A smoked window has to be fixed to the white front frame of a desk robot, for good and without visible glue. The window's flat back is a 73.1 mm square with slightly bowed sides and R14.3 corners. It rests on a flat seat of the frame, which has a central opening of 50.6 x 38.3 mm. Through it one sees a picture of 49 x 36.7 mm on the same centre; the white edge of the opening and the panel's dark border must not show. That edge is 1.2 mm deep. The panel lies 1.55 mm behind the seat with 0.25 mm of play each way, and window and film have 0.15 mm each way in the frame's recess. Six cored holes also open in the seat and must not show: four of 4 mm, 27 mm to the side of the centre and 27 mm above or below it, which lead into the case, and two blind ones of 2.2 mm, 18 mm to the side and 28 mm below. The joint may take up to 0.3 mm between window and seat. The window weighs 13 g and is pushed inward by thumbs with up to 50 N; nothing presses on it from inside. Dust must not pass. Fitted by hand, 5,000 a year.

Liquid glue would creep into view behind a clear part, and a narrow ring of tape would leave the white seat visible. One sheet of black double-sided PET film does both jobs: it bonds the whole seat and serves as the mask.

Its outline is the window's own, so it can be aligned by eye at the edge. The cut-out is 48.2 x 35.9 mm with R1 corners, 0.4 mm inside the picture on each side. It therefore laps 1.2 mm past the seat's opening on every side and covers the white edge as seen from straight ahead. The film is 0.2 mm thick, within the 0.3 mm allowed.

Panel and film can lie 0.25 + 0.15 = 0.4 mm out of line, and a cut-out of the picture's own size would then bare as much of the dark border even from straight ahead. The smaller one hides 0.4 mm of the picture on each side, or up to 0.8 mm on one side when the two lie out of line, so nothing that has to be seen may be drawn in the picture's outer 0.8 mm.

The mask alone can't hide the opening's white edge from every side. Behind a lap of 0.8 mm it would show from more than about 35° to one side, and behind this one of 1.2 mm it shows from about 45°. The frame's designer is therefore asked to have that edge painted matt black, all round and over its full depth of 1.2 mm, before the film is laid; the seat stays bare for the adhesive.

One miss stays: from the side, a strip of the dark border will still show next to the black film. To hide it up to 45° as well, the film would have to cover 1.55 + 0.4 = 1.95 mm of the picture on each side. The lead engineer has to choose between the strip and that much picture.

About 3,000 mm² is bonded, far more than 13 g needs, and the unbroken band covers the six holes and keeps dust out. The shape is flat with one hole, so a steel-rule die cuts it.

CAD program (CadQuery, mm):

```python
"""Lens tape. Black double-sided film: it bonds the lens, and masks all but the screen."""

import math

import cadquery as cq

WIDTH = 80
BOW_R, BOW_ANGLE = 800, 1.2  # each side bows, and blends into the corner's arc
BLEND_R, BLEND_ANGLE = 45, 12
RIM = 3.3
LENS_GAP = 0.15
TAPE_T = 0.2
ACTIVE_W, ACTIVE_H = 49, 36.7
PICTURE_LAP = 0.4  # a side: display and film may lie so far out of line


def outline(inset):
    """The case's outline, inset all round: a bowed side, a blend and a corner arc, four times."""
    def ray(angle):
        return cq.Vector(math.cos(math.radians(angle)), math.sin(math.radians(angle)))

    def point(centre, radius, angle, turn):
        p = centre + ray(angle) * (radius - inset)
        return (ray(turn) * p.x + ray(turn + 90) * p.y).toTuple()[:2]

    bow = cq.Vector(WIDTH / 2 - BOW_R, 0)
    blend = bow + ray(BOW_ANGLE) * (BOW_R - BLEND_R)
    corner_r = BLEND_R - (blend.y - blend.x) / (ray(BLEND_ANGLE).x - ray(BLEND_ANGLE).y)
    corner = blend + ray(BLEND_ANGLE) * (BLEND_R - corner_r)
    arcs = [(bow, BOW_R, -BOW_ANGLE, BOW_ANGLE), (blend, BLEND_R, BOW_ANGLE, BLEND_ANGLE),
            (corner, corner_r, BLEND_ANGLE, 90 - BLEND_ANGLE),
            (cq.Vector(blend.y, blend.x), BLEND_R, 90 - BLEND_ANGLE, 90 - BOW_ANGLE)]
    wire = cq.Workplane("XY").moveTo(*point(bow, BOW_R, -BOW_ANGLE, 0))
    for turn in (0, 90, 180, 270):
        for centre, radius, start, end in arcs:
            wire = wire.threePointArc(point(centre, radius, (start + end) / 2, turn),
                                      point(centre, radius, end, turn))
    return wire.close()


window = (
    cq.Workplane("XY")
    .rect(ACTIVE_W - 2 * PICTURE_LAP, ACTIVE_H - 2 * PICTURE_LAP)
    .extrude(TAPE_T)
    .edges("|Z")
    .fillet(1)
)
tape = outline(RIM + LENS_GAP).extrude(TAPE_T).cut(window)

result = tape
```
